The elbow of a robot arm has a service hatch, and the user's air hose and gripper cable also come out there. Design its cover.

Datum: elbow axis; x along the forearm, z up, in mm.
- The hatch's rim is a line drawn tight round circles at (268, 208) R50, (158, 208) R50, (160, 88) R52 and (244, 114) R68. The opening lies 15 mm inside it.
- Foam gasket in a rebate, 9.5 to 15 mm inside the rim; 3 mm thick, to be pressed to 2.
- M4 threads at (299.5, 239.5), (126.5, 239.5), (113.5, 208), (124.4, 58.1), (265.4, 55.3), (306.3, 108.6).
- An air union and a 12-pole socket, both with M16 shanks and nuts, and each with a flat rubber gasket, 22 mm across, under its hexagon outside, at (146, 122) and (156, 84). Plugs are pushed in and pulled by hand.
- A motor cover of 120 mm radius about the datum stands proud beside it.
- IP56. 300 a year.

Two connectors are fixed in this lid and pulled at by hand, and its screws stand up to 173 mm apart. I therefore make it 4 mm thick, in 5052-H32 sheet, which stays light at the end of the upper arm. It is laser cut and painted.

The outline follows the hatch's rim. At its nearest it passes 130 mm from the elbow axis, 10 mm clear of the motor cover. Six 4.5 mm holes match the threads; all lie outside the gasket, so they need no sealing. The lid lands on the rim's metal, which limits the foam's squeeze to a third.

The two outlets are plain 16.5 mm holes, each held by a nut from inside. Threads in 4 mm of aluminium would wear with every change of connector. The holes are 39 mm apart, which leaves room for a spanner on either.

The part in build123d (millimetres):

```python
"""Hatch lid, drawn flat about the elbow axis: x is the brief's x, y is the brief's z, and the outer face lies on z = 0."""

import math
from collections import namedtuple
from build123d import *

def spot(axis, u, v, h):
    """The point at (u, v) across an axis and h along it."""
    return Vector({"x": (h, u, v), "y": (u, h, v), "z": (u, v, h)}[axis])


def polar(radius, angle, about=(0, 0)):
    return about[0] + radius * math.cos(math.radians(angle)), about[1] + radius * math.sin(math.radians(angle))


def wraps(circles):
    """A band laid anticlockwise round circles (u, v, r; r < 0 for a hollow): where it meets each, and the angle it wraps."""
    normals = [math.degrees(math.atan2(b[1] - a[1], b[0] - a[0]) - math.acos((a[2] - b[2]) / math.dist(a[:2], b[:2]))) for a, b in zip(circles, circles[1:] + circles[:1])]
    return [(normals[k - 1], (normals[k] - normals[k - 1]) % 360 - 360 * (c[2] < 0)) for k, c in enumerate(circles)]


def band(circles, inset=0, h=0, axis="z"):
    """The outline of lines and arcs round those circles."""
    if len(circles) == 1:
        return Wire.make_circle(circles[0][2] - inset, Plane(spot(axis, *circles[0][:2], h), z_dir=spot(axis, 0, 0, 1)))
    arcs = [[spot(axis, *polar(r - inset, start + turn * f, (u, v)), h) for f in (0, 0.5, 1)] for (u, v, r), (start, turn) in zip(circles, wraps(circles))]
    return Wire([e for a, b in zip(arcs, arcs[1:] + arcs[:1]) for e in (Edge.make_three_point_arc(*a), Edge.make_line(a[2], b[0]))])


Bolts = namedtuple("Bolts", "way head joint spots size length")  # head: the level it bears on; joint: where its thread begins
Metric = namedtuple("Metric", "pitch clear head sink key")  # ISO 261 pitch, ISO 273 hole, ISO 4762 head, counterbore, key
M = {3: Metric(0.5, 3.4, 5.5, 6.5, 2.5), 4: Metric(0.7, 4.5, 7, 8, 3), 5: Metric(0.8, 5.5, 8.5, 10, 4), 6: Metric(1, 6.6, 10, 11, 5),
     8: Metric(1.25, 9, 13, 15, 6), 10: Metric(1.5, 11, 16, 18, 8), 12: Metric(1.75, 13.5, 18, 20, 10)}


def own(bolts, level, about=(0, 0)):
    """The same screws as seen by a piece whose origin lies at that level and spot."""
    return bolts._replace(head=bolts.head - level, joint=bolts.joint - level, spots=[(u - about[0], v - about[1]) for u, v in bolts.spots])


HATCH = [(268, 208, 50), (158, 208, 50), (160, 88, 52), (244, 114, 68)]
HATCH_Y = 98
PANEL_T = 4
AIR_THREAD = 16
HATCH_SCREWS = Bolts("+y", HATCH_Y + PANEL_T, HATCH_Y, [polar(HATCH[k][2] - 5.5, a, HATCH[k][:2]) for k, a in ((0, 45), (1, 135), (1, 180), (2, 220), (3, -70), (3, -5))], 4, 12)
AIR_OUTLET, USER_OUTLET = (146, 122), (156, 84)
Flat = namedtuple("Flat", "thickness outline cutouts holes tapped fitted", defaults=((), (), (), ()))


def clear(bolts, about=(0, 0)):
    return M[bolts.size].clear, own(bolts, 0, about).spots


HATCH_LID = Flat(PANEL_T, band(HATCH), [], [clear(HATCH_SCREWS), (AIR_THREAD + 0.5, [AIR_OUTLET, USER_OUTLET])])
piece = HATCH_LID

with BuildPart() as sheet:
    with BuildSketch():
        add(Face(piece.outline, list(piece.cutouts)))
        for d, spots in (*piece.holes, *piece.tapped, *piece.fitted):
            with Locations(*spots):
                Circle(d / 2, mode=Mode.SUBTRACT)
    extrude(amount=piece.thickness, dir=(0, 0, 1))

result = sheet.part
```
